A long shaft brings the drive of a robot's tool flange through the forearm, inside a turning tube of 17 mm bore. Zero is the front face of the motor plate.

From the rear: a 6001 bearing at −8 to 0, free to slide in its seat; a spur gear of 12 mm bore at 0 to 15; a 6001 at 649 to 657, which locates the shaft; a bevel gear of 12 mm bore at 657 to 671.5, held by an M4 end screw. A lip seal for a 15 mm shaft runs at 645 to 648 and keeps the wrist's oil apart from the gear case's. A bronze bush, 20 long, can be bonded on near the middle and run in the tube's bore.

Torque peaks at 6 Nm, reversing, at up to 3,000 rpm. Wind-up shows at the tool. 400 a year.

Speed, more than torque, governs here. A 15 mm steel shaft on bearings 657 mm apart whirls at about 4,200 rpm, too near 3,000. With the bush at mid-span each half is 330 long and the figure rises fourfold, so 15 mm will do and still clears the tube. At 6 Nm it winds up by about 0.6°, before the gearing beyond divides that.

I start from ground 42CrMo4 bar, so only the ends are turned. Both step down to 12 for bearings and gears; the shoulder at 649 locates the front bearing. The bevel gear's seat is 11.98, so the gear slides on cold with retaining compound, and a 4 mm key and the end screw back it up. The spur gear has the same key.

The seal's track is induction-hardened and plunge-ground to 14.9 over 12 mm, and a short cone at the shoulder leads the lip on. The cone starts at 13.6, where ISO 6194 asks for 13 on a 15 mm shaft: at 13 the front bearing, with its 0.3 corner, would have a ledge only 0.2 wide to stand against, and now has 0.5. The step may therefore nick the lip, so the lip is greased, and on the first robot the shaft is drawn out again to look at it. The shaft is 678 long.

The part in CadQuery (millimetres):

```python
"""Turn drive shaft, along z toward the wrist. The brief's zero, the front face of the motor plate, is at z = 140."""

import math
import cadquery as cq

MODULE = 1.5


def centres(a, b):
    return MODULE * (a + b) / 2


FOREARM = 960
LEAD = 0.5  # lead-in chamfer
TIGHT = 0.005
SLIP = 0.01
KEY_WIDTH, KEY_DEPTH, KEY_LENGTH = 4, 2.5, 8  # DIN 6885, with square ends
BEARING_BORE, BEARING_WIDTH = 12, 8  # 6001
TURN_GEAR_END = 15
CHEEK_PINION, CHEEK_IDLER, CHEEK_WHEEL = 20, 26, 40  # teeth
MITRE_FRONT = 25.5
MITRE_BACK = 40
PLATE_FRONT = 140
INNER_SEAL_BORE = 15
TRACK_UNDER, TRACK_LENGTH = 0.1, 12  # the track is induction-hardened, and plunge-ground so much under the stock, within the h11 of DIN 3760
LAY_REAR = PLATE_FRONT - BEARING_WIDTH
CROSS_X = FOREARM - centres(CHEEK_WHEEL, CHEEK_IDLER) - centres(CHEEK_IDLER, CHEEK_IDLER) - centres(CHEEK_IDLER, CHEEK_PINION)

INNER_END = MITRE_FRONT + 0.5
TIGHT_SEAT = BEARING_BORE + 2 * TIGHT
GEAR_SEAT = 12 - 2 * SLIP  # the wrist's gears slide on cold: retaining compound carries the reversing torque, and key and end screw back it up
INNER_SHOULDER = CROSS_X - MITRE_BACK - BEARING_WIDTH
SCREW_D, SCREW_PITCH, SCREW_LENGTH, SCREW_GRIP = 4, 0.7, 10, 1.7
THREAD_DEPTH = math.ceil(SCREW_LENGTH - SCREW_GRIP + 1.5 * SCREW_PITCH)
DRILL_DEPTH = THREAD_DEPTH + math.ceil(1.5 * SCREW_PITCH + 0.1)
MITRE_KEY = (INNER_END + MITRE_BACK) / 2

start = LAY_REAR + 1
gear_shoulder = PLATE_FRONT + TURN_GEAR_END
seat_start = CROSS_X - MITRE_BACK - 0.2
end = CROSS_X - INNER_END

# The stepped shaft, with a cone at the shoulder of the seal's track
shaft = (
    cq.Workplane("XZ")
    .polyline([
        (0, start),
        (TIGHT_SEAT / 2, start),
        (TIGHT_SEAT / 2, gear_shoulder),
        (INNER_SEAL_BORE / 2, gear_shoulder),
        (INNER_SEAL_BORE / 2, INNER_SHOULDER - 1.5),
        ((INNER_SEAL_BORE - 1.4) / 2, INNER_SHOULDER),
        (TIGHT_SEAT / 2, INNER_SHOULDER),
        (TIGHT_SEAT / 2, seat_start),
        (GEAR_SEAT / 2, seat_start),
        (GEAR_SEAT / 2, end),
        (0, end),
    ])
    .close()
    .revolve(360, (0, 0, 0), (0, 1, 0))
    .faces("<Z or >Z")
    .edges()
    .chamfer(LEAD)
)

# The seal's track
track = (
    cq.Workplane("XY", origin=(0, 0, INNER_SHOULDER - TRACK_LENGTH))
    .circle(INNER_SEAL_BORE)
    .circle((INNER_SEAL_BORE - TRACK_UNDER) / 2)
    .extrude(TRACK_LENGTH)
)

# Keyseats; the square-ended keys bear over their whole length
keyseats = (
    cq.Workplane("YZ", origin=(12 / 2 - KEY_DEPTH, 0, 0))
    .pushPoints([(0, PLATE_FRONT + 8), (0, CROSS_X - MITRE_KEY)])
    .slot2D(KEY_LENGTH + KEY_WIDTH, KEY_WIDTH, 90)
    .extrude(KEY_DEPTH + 1)
)

# The tapped hole for the end screw
result = (
    shaft.cut(track)
    .cut(keyseats)
    .faces(">Z")
    .workplane(origin=(0, 0, end))
    .cboreHole(round(SCREW_D - SCREW_PITCH, 1), SCREW_D, THREAD_DEPTH, DRILL_DEPTH)
)
```
